The deck is the floor of the switchgear compartment in a 19-inch power shelf, and the ceiling over five plug-in modules. Datum: x from the middle, y back from the front face, z up from the underside; mm.
- Module tops: z 43.7. They slide and need about 0.5 of play.
- Tray side walls: inner faces x ±215.6, from y 28 back, up to z 62. M4 screws come through at z 54.5, y 36, 52, 180 and 300. The deck is as wide over its flanges as the tray is inside, 431.2, so it is bent to +0 / -0.4 in width.
- Four dividers, 1.2 thick, x ±43.2 and ±129.6, shoulders at z 44.3. Each is staked through the deck by 12 mm tabs at y 128 and 298.
- M4 studs at (x,y): (-129.6,113) (-43.2,113) (43.2,113) (134,113) (12,162) (12,282) (72,162) (72,282) (-119,254) (-81,254) (53,130) (91,130) (118,140) (142,188) (166,146) (188,180).
- Sockets begin at y 320.
- Load about 6 kg. 3,000 a year.

The deck has to carry switchgear without taking height from the modules. The dividers hold it every 86 mm, so 1.2 galvanised steel is stiff enough for 6 kg. It is turret-punched and folded, which needs no dedicated tool at 3,000 a year.

All flanges turn up, because only 0.6 is free below. The side flanges rise to z 62 and nest inside the tray walls, from y 28 to 312. A rear flange at y 316 stiffens the free edge and stays 4 short of the sockets.

The side screws need threads, and 1.2 holds under two turns of M4. Extruded collars add 1.3, which makes about three and a half turns.

Sixteen plain 4 mm holes take self-clinching studs, so nothing needs holding from below, where the modules run. The eight divider slots are 1.5 x 12.3, which gives the tabs 0.15 on each side before staking.

CAD program (FreeCAD, mm):

```python
"""Deck."""

import FreeCAD as App
import Part
from FreeCAD import Vector

SIDES = (-1, 1)


def both(half, about=0):
    return about - half, about + half


T = 1.2
H = T / 2
COLLAR_H = 1.3
WALL = 218
INNER = WALL - T
BAY_PITCH = 86.4
MODULE_H = 42
BAYS = [i * BAY_PITCH for i in range(-2, 3)]
DIVIDERS = [x + BAY_PITCH / 2 for x in BAYS[:-1]]
STAKE_H = 0.5
FLOOR_TOP = STAKE_H + T
DECK_Z = FLOOR_TOP + MODULE_H + 0.6
DECK_TOP = DECK_Z + T
DECK_D = 316
RIM_Y = 28
RIM_Z = 62
DECK_TABS = (128, 298)
TAB_L = 12
POLE = 18
FOOT_Y = 113
ROW_START = -189
WIDE_POLE, BLOCK_W = 1.5 * POLE, 8
BATTERY_XS = [ROW_START + 12 * POLE + WIDE_POLE * (i + 0.5) for i in range(2)]
OUTLET_X = BATTERY_XS[-1] + (WIDE_POLE + POLE) / 2
OUTLET_N_X = OUTLET_X + (POLE + BLOCK_W) / 2
MAINS_X = OUTLET_N_X + BLOCK_W / 2 + WIDE_POLE
CARRIER_LEGS = DIVIDERS[:-1] + [MAINS_X]
SPLIT_X = 130
SPLIT_Y = 164
SPLIT_W = 36
POST_FEET = 38
PRIORITY_X, SHED_X, BATTERY_X = -100, 12, 72
SHUNT_Y = 130
BUS_Y = 254
CONTACTOR_FEET = (162, 282)
EARTH_X = 177
EARTH_Y = 130
EARTH_FOOT = 58

RIM_SCREW_Z, EAR_SCREW_YS = 54.5, (36, 52)
EAR_LOW = [(y, RIM_SCREW_Z) for y in EAR_SCREW_YS]
DECK_SCREWS = [(180, RIM_SCREW_Z), (300, RIM_SCREW_Z)]
CARRIER_STUDS = [(x, FOOT_Y) for x in CARRIER_LEGS]
CONTACTOR_STUDS = [(x, y) for x in (SHED_X, BATTERY_X) for y in CONTACTOR_FEET]
EARTH_STUDS = [(EARTH_X + dx, EARTH_Y + dy) for dx, dy in ((-11, 16), (11, EARTH_FOOT - 8))]
POSTS = [(PRIORITY_X, BUS_Y), (BATTERY_X, SHUNT_Y)]
POST_STUDS = [(x + dx, y) for x, y in POSTS for dx in both(POST_FEET / 2)]
SPLIT_STUDS = [(SPLIT_X + s * 12, SPLIT_Y + s * (SPLIT_W / 2 + 6)) for s in SIDES]
FOOT_STUDS = CONTACTOR_STUDS + EARTH_STUDS + POST_STUDS + SPLIT_STUDS


def at_sides(centre):
    return abs(centre.x) > 1


def at_back(centre):
    return centre.y > DECK_D - 2 * T


def block(width, start, end, bottom, bends, radius):
    """Block up to the rim's top, with its bottom edges rounded where the sheet bends."""
    box = Part.makeBox(width, end - start, RIM_Z - bottom, Vector(-width / 2, start, bottom))
    edges = [
        e for e in box.Edges
        if abs(e.CenterOfMass.z - bottom) < 1e-4 and bends(e.CenterOfMass)
    ]
    return box.makeFillet(radius, edges)


x = INNER - T - H

# floor with the side rims
sides = block(2 * (x + H), RIM_Y, DECK_D - 4, DECK_Z, at_sides, 2 * T).cut(
    block(2 * (x - H), RIM_Y, DECK_D - 4, DECK_TOP, at_sides, T)
)

# floor with the back rim
back = block(2 * (x - 3), 0, DECK_D, DECK_Z, at_back, 2 * T).cut(
    block(2 * (x - 3), 0, DECK_D - T, DECK_TOP, at_back, T)
)

deck = sides.fuse(back).removeSplitter()

# extruded and tapped holes in the side rims
collars = []
holes = []
for s in SIDES:
    rim_x = s * (WALL - 3 * T)
    for y, z in EAR_LOW + DECK_SCREWS:
        collars.append(
            Part.makeCylinder((4 + T) / 2, COLLAR_H, Vector(rim_x, y, z), Vector(-s, 0, 0))
        )
        holes.append(
            Part.makeCylinder(4 / 2, 2 * (T + 1), Vector(rim_x - T - 1, y, z), Vector(1, 0, 0))
        )
deck = deck.multiFuse(collars)

# stud holes
for x, y in CARRIER_STUDS + FOOT_STUDS:
    holes.append(Part.makeCylinder(4 / 2, 2 * 7, Vector(x, y, DECK_TOP - 7)))

# tab slots
slot_w, slot_l = T + 0.3, TAB_L + 0.3
for x in DIVIDERS:
    for y in DECK_TABS:
        corner = Vector(x - slot_w / 2, y - slot_l / 2, DECK_Z - 1)
        holes.append(Part.makeBox(slot_w, slot_l, T + 2, corner))

result = deck.cut(holes).removeSplitter()
Part.show(result)
```
